A plug-in ion source takes its filament and anode current through three of these contacts, which stay in the vacuum chamber. Heights are from the top face of the upper insulator.

- From above comes a pin with four spring fingers, 6.2 mm across at the crown and 4.6 mm at the tip. The tip stops at +2 mm. Each finger must close by 0.1 mm.
- The pin may be 0.4 mm off its place, with the contact at the far end of its float.
- Below the datum lie two insulators, 7.2 mm together with 5.1 mm bores, then a 0.55 mm disc spring, a 0.8 mm ring lug for a No. 10 stud and a 3.2 mm nut. The stack floats 0.8 mm each way.
- Earthed metal: a 16 mm well around the contact and a cover at −13.5 mm. Stay 1 mm clear.
- 25 A continuous; up to 170 V.
- No grease, brass or zinc.
- 450 a year.

The springs are in the pin, so this half can be a solid cup. Its 6 mm bore closes each finger of the 6.2 mm crown by 0.1 mm. The floor is 1.5 mm thick and leaves 0.5 mm under the pin's tip.

A 60° funnel, 8.4 mm wide, catches a 4.6 mm tip up to (8.4 − 4.6) / 2 = 1.9 mm off centre. The contact then floats into line.

It is turned from 9.53 mm hexagon bar, so a spanner can hold it while the nut is tightened. The corners measure 11 mm, which leaves (16 − 11) / 2 − 0.8 = 1.7 mm to the well at full float. The 10-32 stud is 12 mm long: the stack takes 11.75 mm, and 1.5 mm stays free above the cover.

At the thread root, 25 A / 11.3 mm² = 2.2 A/mm², which stainless steel 304 can carry. Gold plating gives a clean contact face and keeps the thread from seizing without grease.

The model, in CadQuery:

```python
"""Contact. A solid cup with a funnel, which centres itself on its pin."""

from math import cos, radians
import cadquery as cq

NO10_D = 4.83
LEAD_IN = 0.6  # chamfer that starts a thread or a pin
SOCKET_T = 12.5
LIVE_GAP = 1.5
COVER_T = 1.5
SHORT = 2.5
ROD_AF = 9.53
CONTACT_H, CONTACT_BORE, CONTACT_FLOOR, FUNNEL_D, FUNNEL_ANGLE = 9, 6, 1.5, 8.4, 60
CONTACT_STUD = SOCKET_T + SHORT - COVER_T - LIVE_GAP

# 10-32 UNF terminal, long enough for a ring lug between disc spring and nut
stud = cq.Workplane("XY").circle(NO10_D / 2).extrude(-CONTACT_STUD).faces("<Z").chamfer(LEAD_IN)

contact = (
    cq.Workplane("XY")
    .polygon(6, ROD_AF / cos(radians(30)))
    .extrude(CONTACT_H)
    .union(stud)
    .faces(">Z")
    .workplane(origin=(0, 0, CONTACT_H))
    .cskHole(CONTACT_BORE, FUNNEL_D, FUNNEL_ANGLE, depth=CONTACT_H - CONTACT_FLOOR)
)

result = contact
```
